Two halves of a rotating scrubbing brush meet in the middle of a tunnel under a pool robot, and something must carry their inner ends there. Taking the brush axis as datum, each half has, in its ABS cap, a plain bearing of 8.4 mm bore that begins 2.5 mm from the middle and is 14.5 mm deep; the tunnel's side walls stand about 39 mm to either side and its roof 37.5 mm above; the robot's underside, with a blind hole for a 3.5 mm screw 49 mm to each side, lies 13 mm below the axis. A stone jammed at a blade's tip can push with 88 N, in gritty water at 122 rpm; 40,000 a year.

The gap between the brush halves is only 5 mm, so the support is a thin upright blade, 3.2 mm thick, which spans the tunnel and leaves 0.9 mm to each bearing's face. It needs no bearings of its own: acetal runs well against the brush caps in water.

A stub of 8 mm stands out on each side and ends 13 mm from the middle. With 88 N at its tip, the root sees 88 × 11.4 / 49 = about 20 MPa. The stubs are hollow from their tips, which keeps the moulding's walls even.

Two feet, 2.5 mm thick, reach out under the robot's floor and take one screw each from below, so it comes out without opening the robot. The mould parts in the middle of the blade, and a slide draws the screw holes.

The model, in CadQuery:

```python
"""Third brush spindle. z is up, and the brush axis, from which the brief measures, runs along x at z = THIRD_Z = 35."""

import math
import cadquery as cq

WALL = 2.5
DRAFT = 1.0
MEDIUM = 3.5  # thread-forming screws
CLEAR = {MEDIUM: 3.9}
PULLEY_Z = 146
MODULE, PULLEY_TEETH, GEAR_TEETH = 3, 16, 28  # counts of teeth
FINE_MODULE = 1.5
STAGE_TEETH = 46
PINION_TEETH = 14
GEAR_Z = PULLEY_Z - MODULE * (PULLEY_TEETH + GEAR_TEETH) / 2
THIRD_Z = GEAR_Z - FINE_MODULE * (STAGE_TEETH + PINION_TEETH) / 2
SPINDLE_D = 8
FLOOR_UNDER = 22
TUNNEL_Y = 39
SPINDLE_SCREW = (0, 49)


def slope(degrees):
    return math.tan(math.radians(degrees))


def taper(inset, height):
    return math.degrees(math.atan(inset / height))


def stubs(d, z, length):
    """Two bearing stubs along x, hollow from their tips, one on each side of a plate."""
    bore = (d - 4.4) / 2
    return (
        cq.Workplane("XZ", origin=(0, 0, z))
        .polyline([
            (0, 0),
            (0, d / 2),
            (length - 1, d / 2 - 0.16),
            (length, d / 2 - 0.7),
            (length, bore),
            (1, bore - (length - 1) * slope(DRAFT)),
            (1, 0),
        ])
        .close()
        .revolve(360, (0, 0), (1, 0))
        .mirror("YZ", union=True)
    )


# Bridges the tunnel between the two halves, and is screwed on from below
foot, span, reach = FLOOR_UNDER - WALL, TUNNEL_Y - 0.6, SPINDLE_SCREW[1] + 5

outline = (
    cq.Sketch()
    .polygon([
        (span, foot),
        (span, FLOOR_UNDER + 8),
        (7, THIRD_Z + 10),
        (-7, THIRD_Z + 10),
        (-span, FLOOR_UNDER + 8),
        (-span, foot),
        (span, foot),
    ])
    .vertices("(<X or >X) and (not <Y)")
    .fillet(3)
    .reset()
    .vertices(">Y")
    .fillet(8)
    .reset()
)
blade = (
    cq.Workplane("YZ")
    .placeSketch(outline)
    .extrude(1.6, taper=taper(0.1, 1.6))
    .mirror("YZ", union=True)
)

feet = (
    cq.Workplane("YZ")
    .center((span - 4 + reach) / 2, (foot + FLOOR_UNDER) / 2)
    .rect(reach - span + 4, WALL)
    .extrude(6, taper=taper(0.06, 6))
    .mirror("YZ", union=True)
    .mirror("XZ", union=True)
)

screws = (
    cq.Workplane("XY")
    .pushPoints([SPINDLE_SCREW, (SPINDLE_SCREW[0], -SPINDLE_SCREW[1])])
    .circle(CLEAR[MEDIUM] / 2)
    .extrude(FLOOR_UNDER + 1)
)

result = blade.union(feet).union(stubs(SPINDLE_D, THIRD_Z, 13)).cut(screws)
```
